Design the front of a plug-in fan module: it lets 13 l/s of air through to a 60 mm fan, keeps a 12 mm test finger out and stops the module against the chassis. Measured from the centre of its lower edge, the fan's axis is at z 39; a wall behind it, up to z 70.4, to which it is spot-welded, has 1.8 mm pegs at x ±25.5, z 60 and an air opening 59.4 mm across with flats 55 by 51.8 apart. It carries a lamp clip for a 6.4 mm hole at x −16, z 7, a handle on two M2.5 screws at x −1.75 and 19.75, z 5.8, pulled with 150 N, and at x −23.6, z 79 a screw ferrule with a 5.4 mm tail that is flared to 6.6 mm and must not stand out behind; the room is 63.2 by 88.9 mm, the air dry, and 30,000 are needed a year.

Air wants a large open area, while the handle wants strong metal, so I choose a thin plate of strong steel: 1.2 mm half-hard cold-rolled strip, as strong as S355, 62.6 by 86.5 mm, zinc-plated together with the wall after welding.

The grille is a honeycomb of 59 cells, 6.1 mm across flats at 7.4 mm pitch. That is (6.1/7.4)² = 68% open, and no test finger passes. The webs are 1.3 mm, just over the plate's thickness, which a punch needs; neighbouring cells are pierced at different stations of the progressive die. Cells at the edge are trimmed to stay 0.3 mm inside the wall's opening, so the wall covers none of them.

Two 2 mm holes drop over the pegs. The ferrule's hole is countersunk from behind, so its flare ends flush and the plate lies flat on the chassis. The handle's holes are 2.9 mm, plain clearance for M2.5.

The model, in FreeCAD:

```python
"""Faceplate."""

import FreeCAD as App
import Part
from FreeCAD import Vector
from math import cos, radians, sin

WIDTH = 62.6
FAN_Z = 39
FACE_H = 86.5
FACE_T = 1.2
FACE_R = 3
WINDOW_W, WINDOW_H, WINDOW_D, WINDOW_RIM = 55, 51.8, 59.4, 0.3
CELL, CELL_PITCH, CELL_R = 6.1, 7.4, 0.5
CELL_COLUMNS = (5, 6, 7, 8, 7, 8, 7, 6, 5)
LAMP_AT = (-16, 7)
LAMP_HOLE = 6.4
HANDLE_X = 9
HANDLE_Z = 5.8
HANDLE_SPAN = 21.5
HANDLE_HOLE = 2.9
HANDLE_AT = [(HANDLE_X + s * HANDLE_SPAN / 2, HANDLE_Z) for s in (-1, 1)]
SCREW_AT = (-23.6, 79)
SHANK_D = 5.4
FLARE_D = 6.6
FERRULE_HOLE = SHANK_D + 0.1
FACE_PEGS = [(s * 25.5, 60) for s in (-1, 1)]  # they locate the faceplate for welding
PEG_HOLE = 2

INWARD = Vector(0, -1, 0)


def disc(at, diameter):
    """A cylinder through the thickness of the plate."""
    x, z = at
    return Part.makeCylinder(diameter / 2, FACE_T, Vector(x, 0, z), INWARD)


def round_corners(shape, radius):
    """Fillet the edges that run through the thickness."""
    edges = [e for e in shape.Edges if e.BoundBox.YLength > FACE_T / 2]
    return shape.makeFillet(radius, edges)


def window(inset=0):
    """The air opening: a circle with four flats."""
    width = WINDOW_W - 2 * inset
    height = WINDOW_H - 2 * inset
    flats = Part.makeBox(
        width, FACE_T, height, Vector(-width / 2, -FACE_T, FAN_Z - height / 2)
    )
    return disc((0, FAN_Z), WINDOW_D - 2 * inset).common(flats)


def hexagon(x, z):
    radius = CELL / 2 / cos(radians(30))
    corners = [
        Vector(x + radius * cos(radians(a)), 0, z + radius * sin(radians(a)))
        for a in range(0, 360, 60)
    ]
    outline = Part.makePolygon(corners + corners[:1])
    return Part.Face(outline).extrude(INWARD * FACE_T)


def honeycomb():
    opening = window(WINDOW_RIM)
    cells = []
    for column, count in enumerate(CELL_COLUMNS):
        x = (column - len(CELL_COLUMNS) // 2) * CELL_PITCH * cos(radians(30))
        for row in range(count):
            z = FAN_Z + (row - (count - 1) / 2) * CELL_PITCH
            cell = hexagon(x, z).common(opening)
            cells.append(round_corners(cell, CELL_R))
    return Part.makeCompound(cells)


plate = Part.makeBox(WIDTH, FACE_T, FACE_H, Vector(-WIDTH / 2, -FACE_T, 0))
plate = round_corners(plate, FACE_R)

holes = [disc(LAMP_AT, LAMP_HOLE)]
holes += [disc(at, HANDLE_HOLE) for at in HANDLE_AT]
holes += [disc(at, PEG_HOLE) for at in FACE_PEGS]
holes.append(disc(SCREW_AT, FERRULE_HOLE))
for hole in holes:
    plate = plate.cut(hole)

flare = Part.makeCone(
    FLARE_D / 2,
    FERRULE_HOLE / 2,
    (FLARE_D - FERRULE_HOLE) / 2,
    Vector(SCREW_AT[0], 0, SCREW_AT[1]),
    INWARD,
)
plate = plate.cut(flare).cut(honeycomb())

result = plate
Part.show(result)
```
